- Guides the long side of a pallet that a truck pushes against a robot cell.
- Datum: outer face of the frame's rail, and the floor. The rail's side runs from 38 to 118 mm high.
- The pallet's side must stop 183 mm out from the datum. Its blocks, 120 mm wide, stand 22 to 100 mm above the floor.
- Closing plates at both ends leave 1,792 mm between them.
- A steel pad for a screwed-on pallet stop is centred 156 mm from one end. It is 152 mm wide, 42 to 106 mm high, and lies 130 to 150 mm out from the datum. The stop must be free to come off outward.
- A 4 mm steel rib stands close beside the pad at each end, under the guide. It is welded to rail and guide, reaches 179 mm out from the datum, and is 38 to 106 mm high.
- Levelling feet stand underneath, so the lower edge stays at least 30 mm above the floor.
- Load: 2 kN from one block, anywhere along the length.
- Wet floors, knocks. 40 a year.

The pallet needs a long straight face, and the rail offers a weld line 183 mm behind it. One fold in 4 mm S235 gives both: a level leg at 110 mm that carries the push straight into the rail, and an upright leg down to 38 mm that meets the blocks.

A block presses at about 69 mm, 39 mm below the level leg's middle. That bends the fold with 78 N m. If it spreads over 300 mm of length, the stress is 78,000 / 800 = 98 MPa, so 4 mm is enough without a rib at every block. The fold has a 4 mm inner radius and so presents a round edge to the pallet.

At the stop, a 152 mm gap is cut through the upright leg and 43 mm into the level one. What is left of the level leg still lies 10 mm onto the pad, and the stop can be drawn straight out. Beside the gap a block's push can spread to one side only, so there the rib has to take it. Even if it bears the 78 N m alone, its stress is 78,000 / 3,083 = 25 MPa. Laser and press brake do it all without a tool of its own.

CAD program (CadQuery, mm):

```python
"""Door wing. Folded guide for the pallet's long side, on the side of the cell's door (side -1).

z = 0 is the floor and y = 0 the cell's middle: the rail's outer face lies at y = -300, and outward is -y.
"""

import cadquery as cq


FRAME_LOW = 38
FRAME_X1 = 1085
FRAME_HALF = 300
WING_X0, WING_HALF, WING_TOP, WING_T = -715, 483, 110, 4
STOP_X = -555
ROOT_L = 130
STOP_PAD_T = 20
STOP_FLANGE_W = 150
STOP_PAD_Y = FRAME_HALF + ROOT_L
NOTCH_W = STOP_FLANGE_W + 2
side = -1

# inner bend radius is one thickness, outer is two
bend_y = side * (WING_HALF - 2 * WING_T)
bend_z = WING_TOP - 2 * WING_T

wing = (
    cq.Workplane("YZ", origin=(WING_X0 + WING_T, 0, 0))
    .moveTo(side * FRAME_HALF, WING_TOP)
    .lineTo(bend_y, WING_TOP)
    .tangentArcPoint((side * WING_HALF, bend_z), relative=False)
    .lineTo(side * WING_HALF, FRAME_LOW)
    .lineTo(side * (WING_HALF - WING_T), FRAME_LOW)
    .lineTo(side * (WING_HALF - WING_T), bend_z)
    .tangentArcPoint((bend_y, WING_TOP - WING_T), relative=False)
    .lineTo(side * FRAME_HALF, WING_TOP - WING_T)
    .close()
    .extrude(FRAME_X1 - WING_X0 - 2 * WING_T)
)

notch_y = STOP_PAD_Y + STOP_PAD_T / 2
notch = (
    cq.Workplane("XY", origin=(STOP_X, side * (notch_y + WING_HALF) / 2, FRAME_LOW))
    .box(NOTCH_W, WING_HALF - notch_y, WING_TOP - FRAME_LOW, centered=(True, True, False))
)

result = wing.cut(notch)
```
